The plug-in keypad of a motor drive needs a rear closure that also clamps its circuit board. Datum: centre of the keypad's rear face, x right, y up, z towards the keys, mm.
- Front shell: its opening is 68.4 × 91.4, and this part sits flush in it.
- Board: 66 × 89 × 1.6, rear face at z 4.9. Beside the latch arms, from y −3 to 15, its edges are cut back to x ±32.
- Four 2.2 × 9.5 tapping screws go in from behind, through the board, into the shell's bosses at (−29, −28.5), (29, −29.5), (−19, 39) and (29, 39). Heads are 4.2 across and must not stand proud.
- Lead: its plug needs an opening of 15 × 9 at (−22, 7.5).
- Latch arms in the shell's side walls run from y −2 to 19. Their free ends, at y −2, swing 1.5 inwards.
- Keys are pressed all over the lower half of the board, at 1.6 N or more.
- 40 °C, flame-retardant, 30,000 a year.

Clamping the board and closing the shell can share the same four screws. Each passes through a hollow post that rises to the board at z 4.9. A well 5 across sinks the head 3.1 deep and leaves 1.8 under it, so about 6 mm of thread reaches the shell's boss.

Between the screws a pressed key would bow the board, so three plain posts of 2.2 support it, two of them in the lower half and one just above the middle.

The plate is 1.8 thick and 0.15 smaller than the opening on each side. Along the latch arms I cut it back to x ±32, which leaves 2.2 for a swing of 1.5.

Flame-retardant ABS is stiff enough and moulds cleanly. Wells, posts and lead opening all lie along the mould's pull, so no slide is needed.

The part in CadQuery (millimetres):

```python
"""Keypad back."""

import cadquery as cq

DRAFT = 0.5
KEYPAD = (72, 95)
KEYPAD_WALL = 1.8
ARM_TIP_Y = -2
ARM_ROOT_Y = 19
KEY_BOARD_Z = 4.9
KEYPAD_SCREWS = [(-29, -28.5), (29, -29.5), (-19, 39), (29, 39)]
KEYPAD_POSTS, KEYPAD_PLUG, PLUG_WINDOW = [(-19, -22), (9, -29.5), (3, 3)], (-22, 7.5), (15, 9)


def plate(size, *places):
    """Like rectangular plates, as thick as the keypad wall, with rounded corners."""
    return (
        cq.Workplane("XY")
        .pushPoints(places or [(0, 0)])
        .rect(*size)
        .extrude(KEYPAD_WALL)
        .edges("|Z")
        .fillet(1)
    )


def discs(d, places, z0, z1, draft=DRAFT):
    """Like round pads from z0 to z1, narrowing upwards by the draft."""
    return (
        cq.Workplane("XY", origin=(0, 0, z0))
        .pushPoints(places)
        .circle(d / 2)
        .extrude(z1 - z0, taper=draft)
    )


# Two blocks to cut out of the plate, where the latches bend in
room_y0, room_y1 = ARM_TIP_Y - 1, ARM_ROOT_Y + 1
latch_rooms = plate(
    (8, room_y1 - room_y0),
    *[(i * KEYPAD[0] / 2, (room_y0 + room_y1) / 2) for i in (-1, 1)],
)

result = (
    plate([s - 2 * (KEYPAD_WALL + 0.15) for s in KEYPAD])
    .cut(latch_rooms)
    .union(discs(7.6, KEYPAD_SCREWS, KEYPAD_WALL, KEY_BOARD_Z))
    .union(discs(2.2, KEYPAD_POSTS, KEYPAD_WALL, KEY_BOARD_Z))
    .cut(discs(5, KEYPAD_SCREWS, 0, KEY_BOARD_Z - KEYPAD_WALL))
    .cut(discs(2.4, KEYPAD_SCREWS, 0, KEY_BOARD_Z, draft=0))
    .cut(plate(PLUG_WINDOW, KEYPAD_PLUG))
)
```
